A survey boat has two folding antenna masts and one folding arm with a small thruster. We want the upright member of each: 60 a year in all.

Datum: the hinge, an M5 bolt.
- Cheeks stand 20 mm apart on the bolt.
- Stop sleeves, 8 mm across, lie with their centres 14 mm off the member's axis. The arm's tail meets one 50 mm below the hinge.
- The mast's seat is 62 mm below the hinge, and the tail must swing past it.
- Antennas sit 280 mm above the hinge.
- On the arm, at right angles to the bolt: two 9.5 mm pegs at 180 and 240 mm, and a cable tie at 80 mm. Parallel to the bolt: a 10 mm lock sleeve, 30 mm below the hinge.

Load: 50 N at the top, any direction. River water and sun.

All three members share the hinge, the 20 mm gap and the stops, so one part can serve as masts and arm. The stop sleeves' near sides lie 10 mm off the axis, which makes it a 20 mm square. I take aluminium tube, 6063-T6 with a 1.5 mm wall, sawn, drilled and anodised.

Above the hinge it is 280 mm long. The tail must pass the stop at 50 mm and clear the seat at 62 mm. At 60 mm its corner swings at 60.8 mm, so it just goes by.

The arm's points at 80, 180 and 240 mm all fall on a 20 mm pitch. A row of 10 mm holes at that pitch, from -40 to 260 mm, serves them and leaves spare places for ties. The 5.2 mm bolt hole and the 10 mm lock hole cross the other two walls.

The weakest section is at the hinge, where both holes meet: about 370 mm³. 50 N x 280 mm gives 38 MPa if the load is square to the bolt. A diagonal load also bends the tube along the bolt, where the section has about 470 mm³; at a corner the two add up to 47 MPa at worst, still far below yield.

CAD program (build123d, mm):

```python
"""Perforated tube."""

from build123d import *

TUBE, TUBE_WALL, TUBE_R, TUBE_TAIL, TUBE_TOP, TUBE_HOLE, TUBE_PITCH, PIVOT_HOLE = 20, 1.5, 1, 60, 280, 10, 20, 5.2
LOCK_REACH = 30
HANGING = (Align.CENTER, Align.CENTER, Align.MAX)


def drill(points, diameter, plane=Plane.XY, depth=None):
    """Holes down from a plane: blind to a depth, or else 40 to each side."""
    with Locations(*[plane.location * Pos(*p) for p in points]):
        Cylinder(diameter / 2, depth or 80, align=HANGING if depth else Align.CENTER, mode=Mode.SUBTRACT)


TUBE_HOLES = range(TUBE_PITCH - TUBE_TAIL, TUBE_TOP, TUBE_PITCH)

with BuildPart() as tube:
    with BuildSketch(Plane.XY.offset(-TUBE_TAIL)):
        RectangleRounded(TUBE, TUBE, TUBE_R)
        Rectangle(TUBE - 2 * TUBE_WALL, TUBE - 2 * TUBE_WALL, mode=Mode.SUBTRACT)
    extrude(amount=TUBE_TAIL + TUBE_TOP)
    drill([(0, z) for z in TUBE_HOLES], TUBE_HOLE, Plane.XZ)
    drill([(0, 0)], PIVOT_HOLE, Plane.YZ)
    drill([(0, -LOCK_REACH)], TUBE_HOLE, Plane.YZ)  # seat of the rescue arm's lock

result = tube.part
```
